In a robot arm this link runs from the turning side of the shoulder joint to the upper arm. Both neighbours meet it in one plane, and it lies in front of that plane.

- Joint output: a ring 79 mm across, reaching 12 mm behind the plane. It has six M4 radial threads, evenly spaced, 6 mm behind the plane, two of them square to the line between the axes. Seen from the front with the upper arm on top, a 3 mm pin stands 1.5 mm proud 15° below the left one of these two, 9.5 mm behind the plane. A fixed seal of 88 mm bore surrounds it and must not be touched.
- Upper arm: parallel axis 107 mm away, with a 38 mm spigot 3 mm long, six M5 threads on a 56 mm circle and a 5 mm dowel on that circle, midway between two of them and toward the joint.
- Barrels on both sides are 92 mm across.
- Three wires pass from joint to upper arm with a slack turn 48 mm across.
- Loads: 107 N m about the joint's axis, and 120 N acting 66 mm behind the plane.
- Smooth outside. 100 a year.

The 120 N hangs to one side and twists the link, so I make it a closed hollow section, which resists twist far better than an open channel and hides the wires. Such a shape cannot be milled from inside. At 100 a year it is sand cast in A356 round one core, with 3.5 mm walls.

At mid-length it is 92 mm wide and 33 mm deep. Taken as a box, 107 N m gives about 6 MPa.

The interfaces are machined. The collar is bored to 79 mm and is 87 mm outside, 0.5 mm clear of the seal, with a keyway for the pin. The flange is 7 mm thick with a 38 mm bore.

The upper arm's screws have to be driven from inside, so a 68 mm hand hole opens over the flange. It clears the screw heads on their 56 mm circle. Three M3 threads in the flange hold a cover over it.

The model, in build123d:

```python
"""Shoulder bar. The joint's axis is the y axis, and the upper arm's lies at z = 107; the plane where both meet the bar is y = 76, with its front toward +y."""

import math
from collections import namedtuple
from dataclasses import dataclass
from functools import cache
from build123d import *

SEAM_Y = 76
SHOULDER_BAR = 107
WALL = 3.5
SEAM_PILOT = 38
SEAM_FLANGE = 7
SEAM_DOWEL = (5, 14)


def bar_rows(r, span):
    """The rows of a U-shaped bar between two barrels of radius r."""
    half = [(76, -r, 76, r, r, 2), (90, 0.5 - r, 78.5, r + 0.3, r, 2.05), (108, 9 - r, 81, r + 1.5, r, 2.4), (116, 34 - r, 83, r + 4, r, 2.7)]
    return [*half, (117, span / 2, 84, span / 2, r, 2.8), *[(y_out, span - z_out, y_in, span - z_in, w, n) for y_out, z_out, y_in, z_in, w, n in half[::-1]]]


BAND_WALL = 1.5
BAND_STRETCH = 0.5
BAND_GAP = 0.5
COLLAR_WALL = 4
OUTPUT_REACH = 4
FIT = 0.04
LEAD_IN = 0.5
CLOCK_ANGLE = 15
CLOCK_WAY = (3.1, 2.5, 5)
SEAL = (15, 21, 3)
SEAL_STEP = 0.8
STATOR_GAP = 2.2
FRONT_PLATE_T = 2.8
WAVE_SQUEEZED = 0.5
BRAKE_L = 10
PILLAR_L = 7
ENCODER_GAP = 1.4
SPACER_L = 5
STEADY_T = 4.5
BOARD_T = 1.6


@dataclass(frozen=True)
class Size:
    """One size of joint. Its z runs toward the output, from the shoulder of the link that the output carries."""

    name: str
    gear: int  # catalogue size of the strain wave gear
    d: float  # barrel
    band: float  # between the two links' shoulders
    lap: float  # the output link's collar
    radial: int  # thread of the radial screws and the output screws
    ring_d: float  # crossed roller bearing
    ring_w: float
    out_pcd: float
    cup_d: float  # flexspline
    cup_l: float
    boss_d: float
    boss_pcd: float
    gear_d: float  # circular spline, and stator
    gear_w: float
    gear_pcd: float
    motor_l: float
    rotor_d: float
    boss_screw: int  # thread, and how many screws hold flexspline, circular spline and output flange
    boss_count: int
    gear_count: int
    out_count: int
    rim: float  # the housing's, round the output bearing
    brake_d: float
    tie: int  # length of the motor housing's screws

    collar = property(lambda s: s.d - 2 * BAND_WALL)
    seat = property(lambda s: s.collar - 2 * COLLAR_WALL)
    sleeve = property(lambda s: s.collar - 2 * (BAND_STRETCH + BAND_GAP))
    out_seat = property(lambda s: s.sleeve - 2 * COLLAR_WALL)
    case_d = property(lambda s: s.seat - 0.6)
    motor_d = property(lambda s: s.gear_d + 10.4)
    ring_pcd = property(lambda s: s.ring_d - 8)
    cover_pcd = property(lambda s: s.gear_d + 5.5)
    seam_pcd = property(lambda s: s.out_pcd + 6)
    hand_hole = property(lambda s: s.seam_pcd + 12)
    dish = property(lambda s: -(s.lap + s.radial + 1) / 2)
    lip = property(lambda s: -s.lap - 1.5)
    ring_back = property(lambda s: s.lip - 0.5 - s.ring_w)
    collar_end = property(lambda s: s.ring_back - 2)
    screw_z = property(lambda s: (s.collar_end - s.band) / 2)
    cord_z = property(lambda s: -s.band - 2)
    gear_front = property(lambda s: s.ring_back + 2 - s.cup_l)
    gear_back = property(lambda s: s.gear_front - s.gear_w)
    split = property(lambda s: s.gear_back - FRONT_PLATE_T / 2)
    front_bearing = property(lambda s: s.gear_back - SEAL[2] - SEAL_STEP)
    motor_front = property(lambda s: s.gear_back - FRONT_PLATE_T - 3 - STATOR_GAP)
    case_back = property(lambda s: s.motor_front - s.motor_l - 2)
    rear_bearing = property(lambda s: s.case_back + 2 + WAVE_SQUEEZED)
    cover_back = property(lambda s: s.case_back - 4)
    brake_back = property(lambda s: s.cover_back - BRAKE_L)
    board_back = property(lambda s: s.brake_back - PILLAR_L - BOARD_T)
    motor_poles = property(lambda s: s.board_back + BOARD_T + ENCODER_GAP)
    steady_back = property(lambda s: s.board_back - SPACER_L - STEADY_T)


LARGE = Size("Large", 20, 92, 42, 12, 4, 80, 12, 50, 51, 21.5, 32, 24, 70, 7.5, 62, 20, 42, 5, 8, 12, 10, 2, 54, 40)
PITCH = {2: 0.4, 2.5: 0.45, 3: 0.5, 4: 0.7, 5: 0.8, 6: 1, 8: 1.25, 12: 1, 16: 1}
CLEAR = {2: 2.4, 2.5: 2.9, 3: 3.4, 4: 4.5, 5: 5.5, 6: 6.6, 8: 9}
CAP_HEAD = {2: 3.8, 2.5: 4.5, 3: 5.5, 4: 7, 5: 8.5, 6: 10, 8: 13}
SUNK = 0.3  # countersunk heads lie this far under the face
FLIP, TO_X, TO_Y = Rot(180, 0, 0), Rot(0, 90, 0), Rot(-90, 0, 0)  # z turned down, to +x and to +y
BAR_MOUTH = Pos(0, SEAM_Y, 0) * TO_Y
Drilled = namedtuple("Drilled", "place d depth blind thread thread_depth sink counterbore reamed")


def done(piece):
    """The finished piece, with the list of its holes and its lathe or bending outline."""
    piece.part.holes, piece.part.outline = getattr(piece, "holes", []), getattr(piece, "outline", None)
    return piece.part


def chamfered(points):
    """A closed outline in which a third number breaks that corner."""
    result = []
    for k, (a, b, *size) in enumerate(points):
        ends = [Vector(*points[(k + way) % len(points)][:2]) - Vector(a, b) for way in (-1, 1)]
        result += [(a + e.X / e.length * size[0], b + e.Y / e.length * size[0]) for e in ends] if size else [(a, b)]
    return result


def half_section(points):
    return Face(Wire.make_polygon([(r, 0, z) for r, z in chamfered(points)]))


def spun(points, place=Location()):
    return Solid.revolve(half_section(points), 360, Axis.Z).moved(place)


def ring(inner, outer, z0, z1, place=Location()):
    return spun([(inner / 2, z0), (outer / 2, z0), (outer / 2, z1), (inner / 2, z1)], place)


def cut_holes(piece, places, d, depth, blind=False, thread=0, thread_depth=0, sink=0, counterbore=None, reamed=False):
    """Holes from each place along its -z; a blind one ends in the drill's point."""
    mouth = max(d, thread) / 2
    if sink:
        wall = [(0, 0.2), (sink / 2 + 0.2, 0.2), (mouth, mouth - sink / 2)]
    elif counterbore:
        wall = [(0, 0), (counterbore[0] / 2, 0), (counterbore[0] / 2, -counterbore[1]), (mouth, -counterbore[1])]
    else:
        wall = [(0, 0), (mouth, 0)]
    if thread and blind:
        wall += [(mouth, -thread_depth), (d / 2, -thread_depth)]
    tool = spun([*wall, (d / 2 if blind else mouth, -depth), (0, -depth - 0.3 * d * blind)])
    add([tool.moved(place) for place in places], mode=Mode.SUBTRACT)
    piece.holes = getattr(piece, "holes", []) + [Drilled(place, d, depth, blind, thread, thread_depth, sink, counterbore, reamed) for place in places]


def clear(piece, places, screw, depth, sunk=False, counterbore=0):
    """Clearance holes for that screw: plain, countersunk for ISO 10642, or counterbored so deep."""
    cut_holes(piece, places, CLEAR[screw], depth, sink=sunk * (2.24 * screw + 2 * SUNK), counterbore=counterbore and (CAP_HEAD[screw] + (0.5 if screw < 4 else 1), counterbore))


def tap(piece, places, screw, depth, blind=False):
    cut_holes(piece, places, round(screw - PITCH[screw], 2 if screw < 3 else 1), depth + 1.6 * PITCH[screw] * blind, blind, screw, depth)


def ream(piece, places, d, depth):
    cut_holes(piece, places, d, depth, reamed=True)


def bolt_circle(pcd, count, z=0, start=0, turn=Location()):
    return [Rot(0, 0, start + 360 * k / count) * Pos(pcd / 2, 0, z) * turn for k in range(count)]


def radial(d, z):
    return bolt_circle(d, 6, z, 60, TO_X)


def on(frame, places):
    return [frame * place for place in places]


def guides(rows):
    """For each row its four extreme points (+x, outer, -x, inner), a bulge for each quarter between them, and its fullness."""
    result = []
    for y_out, z_out, y_in, z_in, half, full, x, turn in ((*row, 0, 0)[:8] for row in rows):
        mid = Vector(x, (y_out + y_in) / 2, (z_out + z_in) / 2)
        wide, out = (v.rotate(Axis.Y, turn) for v in (Vector(half, 0, 0), Vector(0, y_out - y_in, z_out - z_in) / 2))
        result.append([*(mid + wide), *(mid + out), *(mid - wide), *(mid - out), *[0] * 12, full])
    return result


def slopes(rows):
    """How each number changes at each row, on curves that pass through the rows and never overshoot them."""
    rates = [[v - u for u, v in zip(a, b)] for a, b in zip(rows, rows[1:])]
    return [rates[0], *([2 * p * q / (p + q) if p * q > 1e-9 else 0 for p, q in zip(a, b)] for a, b in zip(rates, rates[1:])), rates[-1]]


def corners(row, start=0):
    return [Vector(*row[start + k:start + k + 3]) for k in (0, 3, 6, 9)]


def inset(rows, wall):
    """The guides of the room inside a wall of that thickness; its two ends stay in their planes."""
    result = []
    for k, (row, slope) in enumerate(zip(rows, slopes(rows))):
        points, rates, end = corners(row), corners(slope), k in (0, len(rows) - 1)
        moves, bulges = [], []
        for i in range(4):
            across = points[i - 2] - points[i]
            normal = (across if end else rates[i].cross(points[i - 3] - points[i - 1])).normalized()
            moves.append(normal * math.copysign(wall, normal.dot(across)))
        for i in range(4):
            normal = (0.5 * (rates[i] + rates[i - 3]) + 0.1 * (rates[i] + rates[i - 3] - rates[i - 1] - rates[i - 2])).cross(points[i - 3] - points[i]).normalized()
            reached = normal.dot(moves[i] + moves[i - 3]) / math.sqrt(2)
            bulges.append(normal * math.copysign(0 if end else max(wall - abs(reached), 0) / 0.75, reached))
        result.append([v for vector in (*map(Vector.add, points, moves), *bulges) for v in vector] + [row[-1]])
    return result


def skin(rows, wall=0):
    """The smooth solid lofted through rows, or with wall the room inside it."""
    rows, net = inset(guides(rows), wall) if wall else guides(rows), []
    for row, slope in zip(rows, slopes(rows)):
        for way in (-1, 0, 1):
            line = [v + way * s / 3 for v, s in zip(row, slope)]
            points, bulges, pull = corners(line), corners(line, 12), (2 ** (-1 / row[-1]) - 0.5) / 0.75
            handles = [(points[i - 3] - points[i - 1]) * pull for i in range(4)]
            net.append([[points[i], points[i] + handles[i] + bulges[i], points[i - 3] - handles[i - 3] + bulges[i], points[i - 3]] for i in range(4)])
    faces = [Face.make_bezier_surface([line[i] for line in net[k:k + 4]]) for k in range(1, len(net) - 2, 3) for i in range(4)]
    ends = [Face(Wire([Edge.make_bezier(*quarter) for quarter in line])) for line in (net[1], net[-2])]
    return Solid(Shell(faces + ends))


def pin_way(mouth, seat, way):
    """The keyway for the clocking pin, from the mouth of a collar along its z, that way."""
    width, depth, length = CLOCK_WAY
    with BuildSketch(Plane(mouth * Rot(0, 0, CLOCK_ANGLE))) as slot:
        with Locations((seat / 2, 0)):
            SlotOverall(2 * depth, width)
    extrude(slot.sketch, way * length, mode=Mode.SUBTRACT)


def output_collar(piece, s, frame):
    """The collar that sits on the joint's output ring, and turns inside the fixed seal."""
    seat = s.out_seat / 2
    add(ring(s.out_seat - 2, s.sleeve, -s.lap, OUTPUT_REACH, frame))
    add(spun([(0, OUTPUT_REACH + 1), (seat, OUTPUT_REACH + 1), (seat, LEAD_IN - s.lap), (seat + 2 * LEAD_IN, -LEAD_IN - s.lap), (0, -LEAD_IN - s.lap)], frame), mode=Mode.SUBTRACT)
    pin_way(frame * Pos(0, 0, -s.lap), s.out_seat, 1)
    clear(piece, on(frame, radial(s.sleeve, -s.lap / 2)), s.radial, COLLAR_WALL + 0.3, sunk=True)


def hollow(rows):
    add(skin(rows))
    add(skin(rows, WALL), mode=Mode.SUBTRACT)


def seam_screws(s, z, start=0):
    return bolt_circle(s.seam_pcd, 6, z, start)


def seam_dowel(s, z, start=0):
    return bolt_circle(s.seam_pcd, 1, z, start + 90)


def cover_legs(s, z):
    return bolt_circle(s.seam_pcd, 3, z, 30)


def bar_seam(span):
    return Pos(0, 0, span) * BAR_MOUTH


def bar(s, span):
    """A closed section from collar to flange; the upper arm's screws are driven through a hand hole over the flange."""
    seam = bar_seam(span)
    with BuildPart() as link:
        hollow(bar_rows(s.d / 2, span))
        add(ring(SEAM_PILOT, s.d - 3, 0, SEAM_FLANGE, seam))
        add(ring(0, s.hand_hole, 2 * SEAM_FLANGE, s.d, seam), mode=Mode.SUBTRACT)
        output_collar(link, s, BAR_MOUTH)
        clear(link, on(seam, seam_screws(s, SEAM_FLANGE)), 5, SEAM_FLANGE)
        tap(link, [seam * place * FLIP for place in cover_legs(s, 0)], 3, SEAM_FLANGE)
        ream(link, [seam * place * FLIP for place in seam_dowel(s, 0)], SEAM_DOWEL[0] + FIT / 2, SEAM_FLANGE)
    return done(link)


@cache
def make_shoulder_bar():
    return bar(LARGE, SHOULDER_BAR)


result = make_shoulder_bar()
```
